All the connections at a robot's foot sit on this part, which closes a window in the casting against dust and splashes; 1,000 are made a year. Measured from the foot's underside and its middle line, the upright face is at least 60 mm wide and runs from 8 to 75 mm high, the window is 39 x 58 mm with its centre 41.5 mm up, a 2 mm wide rebate round it, 0.7 mm deep, holds 1 mm of foam, and four M2.5 threads lie 46 mm apart across and 50 mm in height about the same centre. It takes an M14, two M9 and a 1/4-36 socket from behind, with flats 12.5, 8.2 and 5.6 mm apart and flanges of 17, 11 and 8 mm, a network socket of 16 x 14 mm with M2 threads 21.6 mm apart, and an M12 x 0.75 push button; plugs are pushed and twisted by hand every day.

Twisting a plug must not turn its socket and wires. Each round socket therefore gets a hole with two flats, 0.15 mm larger than its thread. The network socket has a rectangular hole and two M2 screws. That hole is 0.3 mm larger than the socket on every side, and the socket's flange, only 6 mm high, leaves the gap open above and below, where dust and splashes would get in. Once the two screws are tight, neutral-cure silicone is therefore pressed into the gap from outside, all round the socket, and wiped flush. A bead behind the plate would lie on the foam, as the window's edge is only 0.5 mm above the socket.

The plate is 54 × 63 mm and covers the foam. At the sides it lands on 5.5 mm of bare metal, where the four screws are, so tightening them squeezes the foam by 30% and no more. At 3 mm thick it gives the button's M12 x 0.75 thread four turns and lets all six screws be countersunk flush.

The sockets are staggered, because every flange has to pass through the 39 mm wide window. The M14 and M9 centres are at least 16.7 mm apart, where their flanges need 14.

5052 sheet is laser cut, then countersunk and tapped on the mill, and painted with the M12 thread and the sockets' holes plugged: a powder coat of 0.06 to 0.08 mm on each side would use up their 0.15 mm of play.

The model, in build123d:

```python
"""Panel, lying on its back: x runs across from the foot's middle line, y is the height over the foot's underside; z = 0 lies on the casting, and the plugs come from +z."""

from build123d import *

SMA_THREAD = 6.35  # 1/4-36 UNS
FLATS = {SMA_THREAD: 5.6, 9: 8.2, 14: 12.5}
SOCKET_PLAY = 0.15
CLEARANCE = {2: 2.4, 2.5: 2.9, 3: 3.4, 4: 4.5, 5: 5.5}
FLAT_HEAD = 2.24  # ISO 10642: head over thread
PANEL = (54, 63, 3)
PANEL_CORNER = 5
PANEL_MIDDLE = 41.5
PANEL_SCREWS = (46, 50)
NETWORK, AERIAL, SERVICE, SIGNALS, SUPPLY, SWITCH = (-2.5, 63), (15, 66), (-13, 49.5), (4, 45), (-10, 33), (11, 27)  # to the left of the middle line as seen from outside, height
PANEL_SOCKETS = {"Aerial": (AERIAL, SMA_THREAD), "Service": (SERVICE, 9), "Signal": (SIGNALS, 9), "Supply": (SUPPLY, 14)}  # place, thread
JACK = (16, 14)
JACK_SCREWS = 21.6
SWITCH_THREAD = 12


def profile(*corners, plane=Plane.XY):
    """Half the section of a round piece about the plane's z: corners are (diameter, z) or (diameter, z, chamfer)."""
    spots, points = [Vector(c[0] / 2, 0, c[1]) for c in corners], []
    for k, (corner, p) in enumerate(zip(corners, spots)):
        points += [p + (q - p).normalized() * corner[2] for q in (spots[k - 1], spots[(k + 1) % len(spots)])] if len(corner) > 2 else [p]
    return plane * Face(Wire.make_polygon(points))


def drilled(places, d, depth):
    with Locations(*places):
        Cylinder(d / 2, depth, align=BELOW, mode=Mode.SUBTRACT)


def countersunk(places, d, depth, sink=0.0):
    """Holes for ISO 10642 screws whose heads lie sink below the face."""
    over = 0.1
    mouth = FLAT_HEAD * d + 2 * (sink + over)
    sunk = Solid.revolve(profile((0, over), (mouth, over), (CLEARANCE[d], over - (mouth - CLEARANCE[d]) / 2), (CLEARANCE[d], -depth), (0, -depth)), 360, Axis.Z)
    with Locations(*[place * Rot(0, 0, 40) for place in places]):
        add(sunk, mode=Mode.SUBTRACT)


def double_d(place, thread, play=0.0):
    """The section of a socket's thread with its flats, or with play the hole that keeps it from turning."""
    with BuildSketch(Plane(place), mode=Mode.PRIVATE) as section:
        Circle((thread + play) / 2)
        Rectangle(FLATS[thread] + play, 2 * thread, mode=Mode.INTERSECT)
    return section.sketch


BELOW = (Align.CENTER, Align.CENTER, Align.MAX)


def on_panel(spot, z=PANEL[2]):
    return Pos(-spot[0], spot[1], z)


def panel_screws(z):
    return [Pos(x * PANEL_SCREWS[0] / 2, PANEL_MIDDLE + y * PANEL_SCREWS[1] / 2, z) for x in (-1, 1) for y in (-1, 1)]


def jack_screws():
    return [on_panel(NETWORK) * Pos(x * JACK_SCREWS / 2, 0) for x in (-1, 1)]


with BuildPart() as p:
    with BuildSketch():
        with Locations((0, PANEL_MIDDLE)):
            RectangleRounded(*PANEL[:2], PANEL_CORNER)
        with Locations(on_panel(NETWORK, 0)):
            RectangleRounded(JACK[0] + 0.6, JACK[1] + 0.6, 0.5, mode=Mode.SUBTRACT)  # the gap round the socket is filled with silicone
    extrude(amount=PANEL[2])
    for spot, thread in PANEL_SOCKETS.values():
        extrude(double_d(on_panel(spot), thread, SOCKET_PLAY), amount=-PANEL[2], mode=Mode.SUBTRACT)
    drilled([on_panel(SWITCH)], SWITCH_THREAD, PANEL[2])
    countersunk(panel_screws(PANEL[2]), 2.5, PANEL[2])
    countersunk(jack_screws(), 2, PANEL[2])

result = p.part
```
